Low gates and rough landings hit the front edge of a racing quadcopter's lower plate, and this part shields the middle of it. Take the craft's centre at ground level as datum, y aft and z up. The plate lies from z = 6.5 to 9; its front edge is at y = −69.5 within 9.3 mm of the centre line and at y = −70.5 outside that. Two M3 screws come up through 3.2 mm holes at (±12.5, −64) into metal guards, whose inner faces stand 9.7 mm from the centre line above the plate. These screws also hold the guards, so they must stay tight. A knock may reach 100 N. The part must clear the ground, screw heads included. 2,000 are needed a year, for outdoor use.

A shield for a brittle plate edge should be soft, so it is moulded in TPU. A 2 mm floor lies under the plate, and a lip 18 mm wide rises in front of it to z = 10.7, with 0.2 mm between lip and edge. A 100 N knock closes that gap and spreads over 18 × 2.5 = 45 mm² of edge, about 2.2 MPa.

TPU creeps under a screw head, so the two holes are 4.5 mm wide and take steel sleeves as long as the floor is thick. The screws then clamp the plate through steel. The floor's underside is at z = 4.5, which leaves the button heads 2.8 mm off the ground.

The lip fits between the metal guards with 0.7 mm a side. Its sides have 1° of draft. Its front leans back 2.5 mm above z = 7 and carries nine shallow grooves.

The model, in OpenSCAD:

```openscad
// Chin bumper.

$fn = 96;
eps = 0.01;

LIMITER_D = 4.5;  // steel sleeve that carries a screw's clamp through a soft moulding
LIMITER_H = 2;
ARM_Z = 9;
PLATE_T = 2.5;
LOWER_Z = ARM_Z - PLATE_T;
CAGE_SCREW_X = 12.5;
CAGE_SCREW_Y = -64;
DRAFT = 1;
CHIN_T = LIMITER_H;
CHIN_HALF = 9;
CHIN_FRONT = -73.5;
CHIN_BACK = -69.7;
CHIN_TOP = 10.7;
CHIN_R = 0.8;
CHIN_EDGE = [[CHIN_HALF, CHIN_FRONT, CHIN_R], [CHIN_HALF, -68, 0.5], [15.5, -68, 3], [17, -58.5, 3], [8, -58.5, 2], [5, -63, 2]];
CHIN_SLOPE = [7, 2.5];  // height at which the lip leans back, and by how much
CHIN_GROOVES = 9;  // ribs down the lip
CHIN_PITCH = 1.8;
CHIN_GROOVE = [0.8, 0.4];  // a groove's width and depth

floor = LOWER_Z - CHIN_T;

function symmetric(half) =
    concat(half, [for (i = [len(half) - 1 : -1 : 0]) [-half[i][0], half[i][1], half[i][2]]]);

function xy(c) = [c[0], c[1]];
function unit(v) = v / norm(v);

// Points of the arc that rounds corner c between its neighbours.
function fillet(before, c, after) =
    let (
        u = unit(xy(before) - xy(c)),
        v = unit(xy(after) - xy(c)),
        half = acos(u * v) / 2,
        centre = xy(c) + unit(u + v) * c[2] / sin(half),
        start = xy(c) + u * c[2] / tan(half) - centre,
        a = atan2(start[1], start[0]),
        turn = (u[1] * v[0] - u[0] * v[1] > 0 ? 1 : -1) * (180 - 2 * half),
        n = ceil($fn * abs(turn) / 360 - 0.001)
    )
    [for (i = [0 : n]) centre + c[2] * [cos(a + turn * i / n), sin(a + turn * i / n)]];

// A face through corners [x, y, radius].
module outline(corners) {
    n = len(corners);
    polygon([
        for (i = [0 : n - 1])
            each fillet(corners[(i + n - 1) % n], corners[i], corners[(i + 1) % n])
    ]);
}

module plate() {
    translate([0, 0, floor])
        linear_extrude(CHIN_T)
            difference() {
                outline(symmetric(CHIN_EDGE));
                for (x = [-CAGE_SCREW_X, CAGE_SCREW_X])
                    translate([x, CAGE_SCREW_Y])
                        circle(d = LIMITER_D);
            }
}

module lip() {
    height = CHIN_TOP - LOWER_Z;
    hull()
        for (x = [-CHIN_HALF + CHIN_R, CHIN_HALF - CHIN_R], y = [CHIN_FRONT + CHIN_R, CHIN_BACK - CHIN_R])
            translate([x, y, LOWER_Z])
                cylinder(h = height, r1 = CHIN_R, r2 = CHIN_R - height * tan(DRAFT));
}

module slope_cut() {
    rotate([90, 0, 90])
        linear_extrude(2 * CHIN_HALF + 2, center = true)
            polygon([
                [CHIN_FRONT, CHIN_SLOPE[0]],
                [CHIN_FRONT + CHIN_SLOPE[1], CHIN_TOP],
                [CHIN_FRONT + CHIN_SLOPE[1], CHIN_TOP + eps],
                [CHIN_FRONT - eps, CHIN_TOP + eps],
                [CHIN_FRONT - eps, CHIN_SLOPE[0]]
            ]);
}

module grooves() {
    translate([0, CHIN_FRONT, CHIN_SLOPE[0]])
        rotate([-atan2(CHIN_SLOPE[1], CHIN_TOP - CHIN_SLOPE[0]), 0, 0])
            linear_extrude(2 * CHIN_TOP, center = true)
                for (i = [0 : CHIN_GROOVES - 1])
                    translate([(i - (CHIN_GROOVES - 1) / 2) * CHIN_PITCH, 0])
                        polygon([
                            [CHIN_GROOVE[0], -CHIN_GROOVE[1]],
                            [0, CHIN_GROOVE[1]],
                            [-CHIN_GROOVE[0], -CHIN_GROOVE[1]]
                        ]);
}

difference() {
    union() {
        plate();
        lip();
    }
    slope_cut();
    grooves();
}
```
